A hardened wedge slides 17.9 mm through this guide, which must carry its side load, stop it turning and end the stroke of the piston behind it. Measured rearward from the guide's seat, the housing has a 15.9 groove from 0 to 1.6, then a 15 bore to 4.4 that opens to 16, and ahead of 0 a 12.5 hole with corners broached to 10 x 11, the 10 along the side load; rollers sweep to 3.1 ahead, and the piston's 14.4 face must stop at 5.0, with its wear band, which steadies the wedge's rear, then at 14.0. The wedge's stem is a cross within 12 mm, with ribs 4 thick that take 600 N square to their flats, 8.2 ahead of the seat, and a track 6 wide; the guide goes in from the rear before the wedge, works greased at 5 to 60 °C, and 3,000 are made a year.

Unfilled PEEK slides well on greased, ground steel, softens the piston's stop, and lets a cross-shaped opening, a bead and a key be moulded in one shot. Its mould has to be kept at about 180 °C, and it is a dear plastic, but a ring takes only 0.6 g.

The opening leaves four pads, with 0.2 of play on the ribs and 0.3 on the track; its four ends hold grease. The side load acts 8.2 ahead of the seat, and the piston's band holds the wedge 14.0 behind it. If the pressure rises evenly from the pads' rear to the nose's tip, it centres on the seat, and the pads take 600 x 22.2 / 14.0 = 950 N. Over about 25 mm² of pad that is 38 MPa on average, and about 76 at the tip, toward the rollers. Acetal, which is cheaper, yields at about 65 MPa, and at about 40 when 60 °C warm, so pads of it would be too weak there, and there is no room to lengthen them. PEEK yields at about 100 MPa, and 80 when warm, so it holds, though with little to spare when warm. Wear there has to be tested. A 9.9 x 10.9 nose fits the broached corners, stops the ring turning and carries the pads 2.5 mm nearer the load.

The 15.8 bead must pass a 15 bore. That takes 0.8π = 2.5 mm of circumference, and the slit is 3. Once the wedge is in, the ring can't close, so the bead stays locked. The slit also takes up growth when warm, and lies square to the load. The gate sits on a flat opposite, 0.6 below the bead, where its stub touches nothing.

CAD program (CadQuery, mm):

```python
"""Guide ring, of unfilled PEEK: acetal would yield at the pads' front ends. Split ring whose four pads guide and clock the wedge; it is the piston's front stop. The origin lies at its shoulder."""

import math

import cadquery as cq

EDGE = 0.3  # broken edges and lead-ins
KEY_W, KEY_H = 10, 11  # the stem's hole is broached oblong, and clocks the guide ring
GUIDE_D = 15
GUIDE_L = 5
GUIDE_NOSE_L, GUIDE_NOSE_R, GUIDE_NOSE_PLAY = 2.5, 0.5, 0.1  # its nose carries the guide on toward the rollers
GUIDE_PLAY, GUIDE_SIDE_PLAY = 0.2, 0.3  # on the wedge's ribs, and on the sides of its track
GUIDE_ROOM_D, GUIDE_PAD_R, GUIDE_CORNER_R = 12.6, 0.7, 0.4  # its cross-shaped opening, whose four ends hold grease
GUIDE_SLIT = 3  # lets the ring snap in, and takes up its growth when warm; square to the rollers' load
BEAD_D, BEAD_L, BEAD_LEAD = 15.8, 1.4, 0.5  # locked in its groove once the wedge is in
GATE_FLAT = 7.3  # from the axis, opposite the slit: the gate's stub stays below the bead
TRACK_W = 6
RIB_T = 4


def guide_opening():
    """The cross in which the wedge runs."""
    r = GUIDE_ROOM_D / 2
    a = (RIB_T + GUIDE_PLAY) / 2
    b = (TRACK_W + GUIDE_SIDE_PLAY) / 2
    h = math.sqrt(r**2 - a**2)
    w = math.sqrt(r**2 - b**2)
    return (
        cq.Workplane("YZ")
        .moveTo(a, h)
        .threePointArc((0, r), (-a, h))
        .lineTo(-a, b)
        .lineTo(-w, b)
        .threePointArc((-r, 0), (-w, -b))
        .lineTo(-a, -b)
        .lineTo(-a, -h)
        .threePointArc((0, -r), (a, -h))
        .lineTo(a, -b)
        .lineTo(w, -b)
        .threePointArc((r, 0), (w, b))
        .lineTo(a, b)
        .close()
        .extrude(GUIDE_L, both=True)
        .edges("|X")
        .filter(lambda e: e.Center().Length < TRACK_W)
        .fillet(GUIDE_PAD_R)
        .edges("|X")
        .filter(lambda e: e.Center().Length > TRACK_W)
        .fillet(GUIDE_CORNER_R)
    )


nose = (
    cq.Workplane("YZ")
    .rect(KEY_W - GUIDE_NOSE_PLAY, KEY_H - GUIDE_NOSE_PLAY)
    .extrude(-GUIDE_NOSE_L)
    .edges("|X")
    .fillet(GUIDE_NOSE_R)
    .faces("<X")
    .edges()
    .chamfer(EDGE)
)

ring = (
    cq.Workplane("XY")
    .polyline([
        (0, 0),
        (GUIDE_L, 0),
        (GUIDE_L, GUIDE_D / 2),
        (BEAD_L, GUIDE_D / 2),
        (BEAD_L, BEAD_D / 2),
        (BEAD_LEAD, BEAD_D / 2),
        (0, BEAD_D / 2 - BEAD_LEAD),
    ])
    .close()
    .revolve(360, (0, 0, 0), (1, 0, 0))
    .union(nose)
    .cut(guide_opening())
    .faces(">X")
    .edges()
    .filter(lambda e: e.BoundingBox().ylen < GUIDE_ROOM_D)  # the opening's rim
    .chamfer(EDGE)
)

slit = cq.Workplane("XY").box(4 * GUIDE_L, GUIDE_SLIT, BEAD_D, centered=(True, True, False))
gate = (
    cq.Workplane("XY")
    .box(4 * GUIDE_L, BEAD_D, BEAD_D, centered=(True, True, False))
    .translate((0, 0, -GATE_FLAT - BEAD_D))
)

result = ring.cut(slit).cut(gate)
```
